Fine dial of a pipette's volume counter; one turn is 100 µL.
- Datum: z = 0 at the lower edge of the visible drum.
- Spindle: 6 mm square, corners 0.3. It turns the dial and slides through it. Play between them shows as a reading error and should stay under 0.5 µL.
- Fixed tube: the dial runs on it; 10.6 across at z -1.1, 10.5 at its top, z 7.2.
- Next ring below: 20 teeth with tips at radius 7.95 and roots at 6.5, z -2.2 to -1.1. It must turn with the dial. At 00, read from -y, one of its tooth gaps stands at 118° from +x, counter-clockwise from above.
- Flat click spring: its nose presses inward from +x at z 8.8 to 9.2 and must hold every microlitre.
- Frame above: z 10.2.
- Readable to 2 µL, with printed figures every 10 µL.
- 121 °C steam. 30,000 a year.

Fine teeth and marks that survive steam point to a moulding in PPSU. Only the square needs more accuracy, so it is broached afterwards to 6.06.

- **Drive:** the square hole is 2.6 thick and sits above the tube's end. Its 0.06 clearance lets the dial rock about 1.3°, or 0.35 µL.
- **Clicks:** 100 V teeth, 0.2 deep at radius 7.6, give one for each microlitre. They stand above the drum, level with the spring.
- **Scale:** 50 grooves, 0.35 wide, mark every 2 µL. Ten are 4.6 long instead of 2.8, and 3.6 mm remains below them for figures.
- **Coupling:** four dogs, 1.1 across on radius 7.35, drop between the lower ring's teeth. A quarter turn is exactly five teeth, so all four fit.
- **Running fit:** the bore follows the tube's taper with 0.08 mm all round.

The drum is 16 across and tapers 1° upward, which frees the grooves from the mould.

The part in CadQuery (millimetres):

```python
"""Units ring. With stock: the moulding, whose square hole is then broached to the spindle."""

from math import cos, radians, sin, tan
import cadquery as cq

draft = 0.5
lean = tan(radians(draft))
play = 0.1
deck_z = 235.3
square = 6
square_r = 0.3
square_play = 0.06
ring_r = 8
layer = 1.1
ring_pitch = 5.2
thousands_z = 208.3
tens_z = 219.9
units_h = 8.2
ticks = 50
tube_r = 5.45
ring_play = 0.08
key_h = 2.6
clicks = (7.6, 0.2, 100)
axle_angle = 118
units_z = tens_z + ring_pitch
dial_top_z = deck_z - 2 * play


def level(z):
    return cq.Workplane("XY", origin=(0, 0, z))


def serrated(z, radius, depth, count):
    """A rim of V teeth, with a gap on each axis."""
    points = []
    for k in range(2 * count):
        r = radius if k % 2 else radius - depth
        a = radians(180 * k / count)
        points.append((r * cos(a), r * sin(a)))
    return level(z).polyline(points).close()


def tube_at(z):
    """Outer radius of the tube on which the digit rings run."""
    return tube_r - (z - thousands_z) * lean


def tick(length):
    """A groove on +x that narrows downwards on all four sides."""
    inset = length * tan(radians(2 * draft))

    def outline(plane, middle, width):
        return (
            cq.Workplane(plane)
            .moveTo(middle - width / 2, units_h)
            .lineTo(middle + width / 2, units_h)
            .lineTo(middle + width / 2 - inset, units_h - length)
            .lineTo(middle - width / 2 + inset, units_h - length)
            .close()
        )

    side = outline("XZ", ring_r, 0.7).extrude(1, both=True)
    front = outline("YZ", 0, 0.35).extrude(ring_r + 1)
    return side.intersect(front)


stock = 0

top, dog_r = dial_top_z - units_z, 7.35
ring = cq.Workplane(obj=cq.Solid.makeCone(ring_r, ring_r - 2 * units_h * lean, units_h))

# Click teeth, four dogs that stand between the tens ring's teeth, and the bore
ring = ring.union(serrated(units_h, *clicks).extrude(top - units_h))
dogs = (
    level(play - 2 * layer)
    .polarArray(dog_r, axle_angle, 360, 4)
    .circle(0.55)
    .extrude(2 * layer - play)
)
ring = ring.union(dogs).union(level(-layer).circle(dog_r).extrude(layer))
bore = cq.Solid.makeCone(
    tube_at(units_z - layer) + ring_play,
    tube_at(dial_top_z - key_h) + ring_play,
    top + layer - key_h,
    pnt=cq.Vector(0, 0, -layer),
)
ring = ring.cut(cq.Workplane(obj=bore))
spindle_hole = (
    level(0)
    .rect(square + square_play - stock, square + square_play - stock)
    .extrude(top)
    .edges("|Z")
    .fillet(square_r)
)
ring = ring.cut(spindle_hole)

# Every fifth tick is a long one
short_tick, long_tick = tick(2.8).val(), tick(4.6).val()
marks = [
    (short_tick if k % 5 else long_tick).rotate(
        cq.Vector(0, 0, 0), cq.Vector(0, 0, 1), 360 * k / ticks - 90
    )
    for k in range(ticks)
]
ring = ring.cut(cq.Workplane(obj=cq.Compound.makeCompound(marks)))

result = ring
```
